- Carries a motor and rotor at the end of a folding arm on a spraying drone.
- Datum: the shoulder inside the hinge knuckle; distances run outward.
- Knuckle: 40.1 mm socket, 56 mm deep. M3 screws enter from both sides at 12 and 44 mm, into a liner bonded in the bore.
- Motor pod: 40.1 mm clamp from 372 to 461 mm. Two 4 mm pins, one each side at 444 mm, keep the rotor's axis parallel to the fold's.
- Rotor axis at 426 mm: 200 N upward and 8 N m about the vertical at peak.
- A lock sleeve with a 45.3 mm lip slides along the outside.
- A bundle of power and signal leads, about 11 mm across, runs through.
- Outdoors, with pesticide and daily washing.
- Required: 4,800 a year.

Both neighbours grip a 40 mm round, and leads must pass inside, so this is a tube. I saw it from 6061-T6, 40 x 1.5 mm and 454 mm long. Carbon would be lighter but dearer, and the loads don't demand it.

The worst bending is at the mouth of the knuckle: 200 N x 370 mm = 74 N m. Over a section modulus of 1,683 mm³ that is 44 MPa. The tip rises about 1.5 mm. The 37 mm bore leaves ample room for the leads.

The knuckle's screws pass 3.4 mm holes on the two sides, at the neutral axis for lift, where they cost little strength. The 4 mm pin holes lie in the same plane. All six are drilled in one jig, so the rotor's axis comes out parallel to the fold's. The outside stays plain for the sleeve, and is anodised.

The model, in build123d:

```python
"""Rear arm tube, along x. The knuckle's shoulder lies at x = 60, so each x here is 60 mm more than the brief's distance."""

from collections import namedtuple
from math import radians, tan
from build123d import *

X, Y, Z = Vector(1, 0, 0), Vector(0, 1, 0), Vector(0, 0, 1)
SIDES = (-1, 1)
CUT = Mode.SUBTRACT
PITCH = {3: 0.5, 4: 0.7, 5: 0.8, 16: 1.5}  # ISO metric; M16 is fine
TAP_DRILL = {3: 2.5, 4: 3.3, 5: 4.2, 16: 14.5}
CLEAR = {3: 3.4, 4: 4.5, 5: 5.5}
DOWEL_D = 4
TUBE_FROM = 60
KNUCKLE_SCREWS = (72, 104)
TUBE_D = 40
TUBE_WALL = 1.5
MOTOR_AT = {"front": 436, "rear": 486}
TUBE_TO = 28
POD_DOWEL = 18
Bore = namedtuple("Bore", "at along d depth tap blind", defaults=(False, False))


def rod(start, along, d, length, mode=Mode.ADD):
    add(Solid.make_cylinder(d / 2, length, Plane(start, z_dir=along)), mode=mode)


def drill(holes):
    """Holes; a blind thread has its tap drill's lead and point under it."""
    tools = []
    for h in holes:
        tool = Solid.make_cylinder(h.d / 2, h.depth, Plane(h.at, z_dir=h.along))
        if h.blind:
            r, deep = TAP_DRILL[h.d] / 2, h.depth + 2 * PITCH[h.d]
            point = Solid.make_cone(r, 0, r / tan(radians(59)), Plane(Vector(h.at) + Vector(h.along) * deep, z_dir=h.along))
            tool = tool.fuse(Solid.make_cylinder(r, deep, Plane(h.at, z_dir=h.along)), point)
        tools.append(tool)
    add(tools, mode=CUT)


def tube(d, wall, start, end, along=Z):
    rod(along * start, along, d, end - start)
    rod(along * start, along, d - 2 * wall, end - start, CUT)


def arm_tube_holes(end):
    """Drilled in one jig, so that the pod's pins set the rotor's axis parallel to the fold's."""
    rows = [*[(x, CLEAR[3]) for x in KNUCKLE_SCREWS], (MOTOR_AT[end] + POD_DOWEL, DOWEL_D)]
    return [Bore((x, s * TUBE_D / 2, 0), Y * -s, d, TUBE_WALL + 0.5) for x, d in rows for s in SIDES]


end = "rear"

with BuildPart() as part:
    tube(TUBE_D, TUBE_WALL, TUBE_FROM, MOTOR_AT[end] + TUBE_TO, X)
    drill(arm_tube_holes(end))

result = part.part
```
